Please design the plate that a drone's survey camera screws to. All positions are from the centre of the camera's pattern, x sideways and y aft.

The camera weighs up to 2 kg and seats from below on a flat face. It has four M3 screws on an 80 x 80 mm square, and two 3 mm dowels at x = ±40, y = 0 that must bring it back to the same place after every swap. The plate hangs from four rubber dampers with M3 threads at x = ±20, y = ±38. Two catch posts, also M3, stand on its top at x = 0, y = ±38.

The floor above is 10 mm from the plate's top, and the side frames stand at x = ±66. Gusts reach 4 g, so allow 80 N down. Renters change cameras often. 100 a year.

Frequent swaps call for metal threads and dowel holes that don't wear, and the seat must stay flat. Aluminium 6061-T6, 3 mm thick, does both. The outline is laser-cut; the precise holes are then drilled and reamed in a jig, and the plate is anodised.

It is 92 mm square, which leaves 6 mm outside the camera's screw centres. Seats of 4.2 mm take self-clinching M3 nuts from the top, so the screws pull them tighter. Two round dowel holes of exactly 3 mm leave the dowels no play: anodising narrows the holes by about 0.01 mm, and any error in pitch jams the second dowel. So the hole at x = 40 is a milled slot, 4 mm long in x. Both are cut 3.03 mm wide, which anodising brings to the 3.02 mm drawn, and must then measure 3.015 to 3.03 mm across y. A dowel of 3 m6, which is 3.002 to 3.008 mm thick, slides in them with 0.007 to 0.028 mm of play.

The damper and post screws go in from below. Their holes are countersunk, so nothing stands proud of the seat.

A 68 x 58 mm opening saves weight and leaves bars 17 mm wide under the dampers. A corner load of 20 N acts 20 mm from its damper: 400 N mm. Through the countersink about 10 mm of width is left, so the stress is 400 / (10 × 3² / 6) = 27 MPa, a tenth of yield.

The part in build123d (millimetres):

```python
"""Payload plate. The payload seats on its flat underside: 4 x M3 at 80 x 80, and two dowels of 3 at 80."""

from build123d import *

PLY = 3
M3_HOLE = 3.4
M3_SINK = 6.9
M3_CLINCH = 4.2
PAYLOAD_Y, PAYLOAD_PITCH, PAYLOAD_HOLES = 36, (40, 76), 80
PAYLOAD_T, PAYLOAD_DOWEL = 3, 3
DOWEL_PLAY, DOWEL_SLOT = 0.02, 4  # play after anodising, and the length of the slot for the second dowel
CATCH_YS = (PAYLOAD_Y - PAYLOAD_PITCH[1] / 2, PAYLOAD_Y + PAYLOAD_PITCH[1] / 2)


def grid(pitch, y=0):
    return [(a * pitch[0] / 2, y + b * pitch[1] / 2) for a in (1, -1) for b in (1, -1)]


def flat(sketch, thick=PLY):
    """A piece cut from sheet, with its middle plane at z = 0."""
    with BuildPart() as plate:
        extrude(sketch, amount=thick / 2, dir=(0, 0, 1), both=True)
    return plate.part


PLATE_SCREWS, POST_SCREWS = grid(PAYLOAD_PITCH), [(0, y - PAYLOAD_Y) for y in CATCH_YS]
PAYLOAD_DOWELS = [(way * PAYLOAD_HOLES / 2, 0) for way in (1, -1)]


def payload_blank():
    with BuildSketch() as plate:
        RectangleRounded(PAYLOAD_HOLES + 12, PAYLOAD_HOLES + 12, 6)
        RectangleRounded(68, 58, 12, mode=Mode.SUBTRACT)
    return flat(plate.sketch, PAYLOAD_T)


with BuildPart() as plate:
    add(payload_blank())
    with GridLocations(PAYLOAD_HOLES, PAYLOAD_HOLES, 2, 2):
        Hole(M3_CLINCH / 2)
    with Locations(PAYLOAD_DOWELS[1]):
        Hole((PAYLOAD_DOWEL + DOWEL_PLAY) / 2)
    with BuildSketch():
        with Locations(PAYLOAD_DOWELS[0]):
            SlotOverall(DOWEL_SLOT, PAYLOAD_DOWEL + DOWEL_PLAY)  # takes up errors in pitch
    extrude(amount=PAYLOAD_T, both=True, mode=Mode.SUBTRACT)
    with Locations(*(Pos(x, y, -PAYLOAD_T / 2) * Rot(180, 0, 0) for x, y in PLATE_SCREWS + POST_SCREWS)):
        CounterSinkHole(M3_HOLE / 2, M3_SINK / 2, PAYLOAD_T + 1, 90)

result = plate.part
```
